Four batteries stand side by side in an off-road carrier. This part holds them down.

1. Each battery is 77 mm wide and 181 mm long. Gaps between them are 7, 0.5 and 7 mm.
2. An M6 rod rises in each 7 mm gap, 80.75 mm either side of the set's middle and midway along the batteries.
3. Every battery must be pressed down with at least 200 N; expect 230 N on each outer one, through a 6 mm sponge strip squeezed to 4 mm.
4. Terminals lie 76 mm either side of the rods' line and must stay well clear.
5. The surrounding box is 326 mm wide inside, and cables cross 20 mm above the lids.
6. Damp conditions. The user removes it to change batteries.
7. 200 a year.

Two rods must press four batteries, so the part is a straight beam with overhanging ends. At 295 mm it covers 63 of the 77 mm of each outer battery and stays inside the box.

The worst section is at a rod's hole. The outer battery pushes up with 230 N, centred 35 mm beyond the rod: 8.05 Nm. A 25 x 5 mm flat with a 6.6 mm hole has (25 - 6.6) x 5² / 6 = 77 mm³, so the stress is 105 MPa. S235 has over twice that.

A 25 mm width keeps the steel more than 50 mm from the terminals, and the bar with its squeezed sponge is 9 mm high, below the cables. It is laser-cut with both holes and 3 mm corners in one operation, tumbled to take off the edges, and powder coated.

The model, in FreeCAD:

```python
"""Battery bar. It presses all four batteries down, midway between their terminals and inside the surrounding box"""

import FreeCAD as App
import Part
from FreeCAD import Vector

DECK_R = 3
BATTERY_W = 77
HOLE_M6 = 6.6
CLAMP_L, CLAMP_W, CLAMP_T = 295, 25, 5  # the flat bar across the batteries
BATTERY_GAP, CLAMP_GAP = 0.5, 7  # between the middle batteries, and within each outer pair, where a clamp rod stands
CLAMP_X = BATTERY_W + (BATTERY_GAP + CLAMP_GAP) / 2  # from the set's middle to each clamp rod
CLAMP_HOLES = [(s * CLAMP_X, 0) for s in (1, -1)]

bar = Part.makeBox(CLAMP_L, CLAMP_W, CLAMP_T, Vector(-CLAMP_L / 2, -CLAMP_W / 2, 0))
corners = [e for e in bar.Edges if e.BoundBox.ZLength > CLAMP_T / 2]
bar = bar.makeFillet(DECK_R, corners)
for x, y in CLAMP_HOLES:
    bar = bar.cut(Part.makeCylinder(HOLE_M6 / 2, CLAMP_T + 2, Vector(x, y, -1)))

result = bar
Part.show(result)
```
